- Floor of a small walking robot's trunk: both legs hang from it.
- Datum: on the trunk's midplane, 6 behind the axes of the leg servos' horns; X forward, Y left, mm.
- Two leg servos stand on it, horns down at (6, ±17.5). Their 2 mm screws come from below at (-16.5, ±9.5) and (-16.5, ±25.5).
- Round each horn sits a bearing, 22 outside and 4 wide, which must centre the servo while it is screwed on.
- Six wires of 1.4 pass down near (-13.5, 0) in a split grommet for an 8 hole. Their plugs, 9.8 wide, are already fitted.
- Room: x from -20 to 22, y within ±31. The legs swing close beneath, so it should be thin.
- Loads at one bearing: 8.6 N, 0.2 N m of tilt and 0.6 N m about the horn's axis.
- 20,000 a year.

A thin floor has to hold two bearings exactly 35 mm apart. I use 1.5 mm aluminium 5052, blanked and pierced in a press tool. The seats are reamed to 21.98 mm, 0.02 mm under the rings. A plastic floor this thin would relax and let go of the press fit.

The plate is 38.2 × 59.6 mm. Between the seats 13 mm of metal remain, but only 1.3 mm beside them and 1.6 mm in front. Those rims are the weak places and must not be bent when the bearings are pressed in. The four servo screws behind the seats take the torque about the horns.

A fitted plug does not go through an 8 mm hole. The hole therefore opens to the rear edge through a throat 4.5 mm wide. The wires are laid in sideways, and the grommet closes round them.

The part in FreeCAD (millimetres):

```python
"""Trunk plate."""

import FreeCAD as App
import Part
from FreeCAD import Vector

CLEAR = 2.3
FAR_HOLE = 22.5
HOLE_SIDE = 8
BIG_BEARING = (16, 22, 4)
SEAT_FIT = 0.02  # rings are this tight in the reamed seats of the aluminium plates
SHEET = 1.5
HIP_X, HIP_Y, HIP_Z = 6, 17.5, -5  # hip yaw axis in the trunk
YAW_CASE_Z = HIP_Z + BIG_BEARING[2]  # the yaw servos stand on the trunk plate here
PLATE_FRONT, PLATE_REAR, PLATE_HALF = 18.6, -19.6, 29.8


def holes(d, spots, start, end):
    """Upright cylinders to cut, from start to end."""
    return [Part.makeCylinder(d / 2, end - start, Vector(x, y, start)) for x, y in spots]


YAW_AXES = [(HIP_X, HIP_Y), (HIP_X, -HIP_Y)]
YAW_SCREWS = [(HIP_X - FAR_HOLE, y + side * HOLE_SIDE) for _, y in YAW_AXES for side in (1, -1)]
PLATE_CABLE_HOLE = (-13.5, 0), 8  # the legs' leads pass between the servos
CABLE_THROAT = 4.5  # they are laid in from the rear edge with their plugs on, and a split grommet closes round them

under = YAW_CASE_Z - SHEET
plate = Part.makeBox(PLATE_FRONT - PLATE_REAR, 2 * PLATE_HALF, SHEET, Vector(PLATE_REAR, -PLATE_HALF, under))
throat = Part.makeBox(PLATE_CABLE_HOLE[0][0] - PLATE_REAR, CABLE_THROAT, SHEET, Vector(PLATE_REAR, -CABLE_THROAT / 2, under))
plate = plate.cut(throat)

# upright edges at (x, +-y), with their corner radius
for x, y, radius in [(PLATE_FRONT, PLATE_HALF, 2), (PLATE_REAR, PLATE_HALF, 1), (PLATE_REAR, CABLE_THROAT / 2, 0.8)]:
    edges = [e for e in plate.Edges if abs(e.CenterOfMass.x - x) < 0.01 and abs(abs(e.CenterOfMass.y) - y) < 0.01]
    plate = plate.makeFillet(radius, edges)

plate = plate.cut(
    holes(BIG_BEARING[1] - SEAT_FIT, YAW_AXES, under, YAW_CASE_Z)
    + holes(CLEAR, YAW_SCREWS, under, YAW_CASE_Z)
    + holes(PLATE_CABLE_HOLE[1], PLATE_CABLE_HOLE[:1], under, YAW_CASE_Z)
)

result = plate.removeSplitter()
Part.show(result)
```
